This gear takes the drive for a robot's wrist from a 19-tooth module 2 pinion, 83 mm away, which turns at up to 5,890 rpm. From the shoulder of its 35 mm shaft, the wheel has 22 mm of length, the pinion's teeth span 2 to 22 mm, an 8 × 7 key lies from 4 to 18 mm, and another gear's face stands 3 mm behind the shoulder. It runs in oil in a 140 mm bore and passes 59 N·m at peak; the maker needs 200 a year and cannot finish hardened teeth himself.

At 83 mm centres a module 2 wheel needs 64 teeth. That makes it 132 mm over the tips, 4 mm clear of the bore all round.

The teeth are 18 mm wide, inside the pinion's span. Peak load is 59 / 0.064 = 0.92 kN on the teeth, or roughly 77 N/mm² at the root, so wear and noise matter more than strength. The flanks meet at 11.7 m/s. I therefore choose 16MnCr5, turned, hobbed and case-hardened, with the bore ground afterwards. A gear shop then hones the flanks, which removes the distortion of hardening.

A 46 mm hub, 4 long, holds the teeth 7 mm away from the gear behind. The key lies wholly under the toothed rim, where there is plenty of metal. The hub has only 1.8 mm at the keyway's corners and carries no key.

CAD program (FreeCAD, mm):

```python
"""A5 wheel. Its hub's end, at z = 22, stands against the shaft's shoulder; z = 0 is the toothed face farthest from it."""

import math
import FreeCAD as App
import Part
from FreeCAD import Vector

LEAD = 0.5  # lead-in chamfer
KEY = {15: (5, 5, 3), 19: (6, 6, 3.5), 20: (6, 6, 3.5), 32: (10, 8, 5), 35: (8, 7, 4), 55: (8, 7, 4)}  # DIN 6885, smaller from 35 up, by shaft: width, height, depth
Z = Vector(0, 0, 1)


def polar(r, angle):
    return r * math.cos(math.radians(angle)), r * math.sin(math.radians(angle))


def turned(profile):
    """Revolves a profile of (radius, height) about the z axis."""
    points = [Vector(r, 0, z) for r, z in profile]
    return Part.Face(Part.makePolygon(points + points[:1])).revolve(Vector(0, 0, 0), Z, 360)


def keyway(shaft, low, high):
    """A hub's keyway, toward +x."""
    width = KEY[shaft][0]
    return Part.makeBox(keyway_top(shaft), width, high - low, Vector(0, -width / 2, low))


def keyway_top(shaft):
    return shaft / 2 + KEY[shaft][1] - KEY[shaft][2] + 0.3


WRIST_WHEEL = (2, 64)  # module, teeth
BACKLASH = 0.12


def tip_d(module, teeth):
    return module * (teeth + 2)


def flank(module, teeth):
    """One side of a 20 degree involute gap that lies on +x, from the root to beyond the tip."""
    pitch = module * teeth / 2
    base, root = pitch * math.cos(math.radians(20)), pitch - 1.25 * module

    def involute(r):
        angle = math.acos(min(base / r, 1))
        return math.tan(angle) - angle

    foot, top = max(base, root + 0.2 * module), pitch + 1.25 * module
    radii = [root, foot, (foot + top) / 2, top]
    return [polar(r, math.degrees((math.pi * module / 2 + BACKLASH) / (2 * pitch) + involute(r) - involute(pitch))) for r in radii]


def tooth_gap(side, low):
    other = [Vector(x, -y, low) for x, y in side]
    side = [Vector(x, y, low) for x, y in side]
    return Part.Face(Part.Wire([
        Part.Arc(*side[1:]).toShape(),
        Part.makeLine(side[-1], other[-1]),
        Part.Arc(*other[:0:-1]).toShape(),
        Part.makeLine(other[1], other[0]),
        Part.makeLine(other[0], side[0]),
        Part.makeLine(side[0], side[1]),
    ]))


def hobbed(blank, gear, low, high):
    teeth = gear[1]
    gap = tooth_gap(flank(*gear), low).extrude(Vector(0, 0, high - low))
    gaps = [gap.rotated(Vector(0, 0, 0), Z, 360 * (k + 0.5) / teeth) for k in range(teeth)]
    return blank.cut(Part.makeCompound(gaps))


gear, bore, face = WRIST_WHEEL, 35, 18
hub_d, hub_end = 46, 22

wheel = turned([
    # the rim for the teeth, then the hub
    (tip_d(*gear) / 2, 0),
    (tip_d(*gear) / 2, face),
    (hub_d / 2, face),
    (hub_d / 2, hub_end - LEAD),
    (hub_d / 2 - LEAD, hub_end),
    # the bore, from the hub's end down
    (bore / 2 + LEAD, hub_end),
    (bore / 2, hub_end - LEAD),
    (bore / 2, LEAD),
    (bore / 2 + LEAD, 0),
])
wheel = wheel.rotated(Vector(0, 0, 0), Z, 180 / gear[1])  # puts the rim's seam in a tooth gap
wheel = hobbed(wheel, gear, 0, face)
wheel = wheel.cut(keyway(bore, 0, hub_end))

result = wheel
Part.show(result)
```
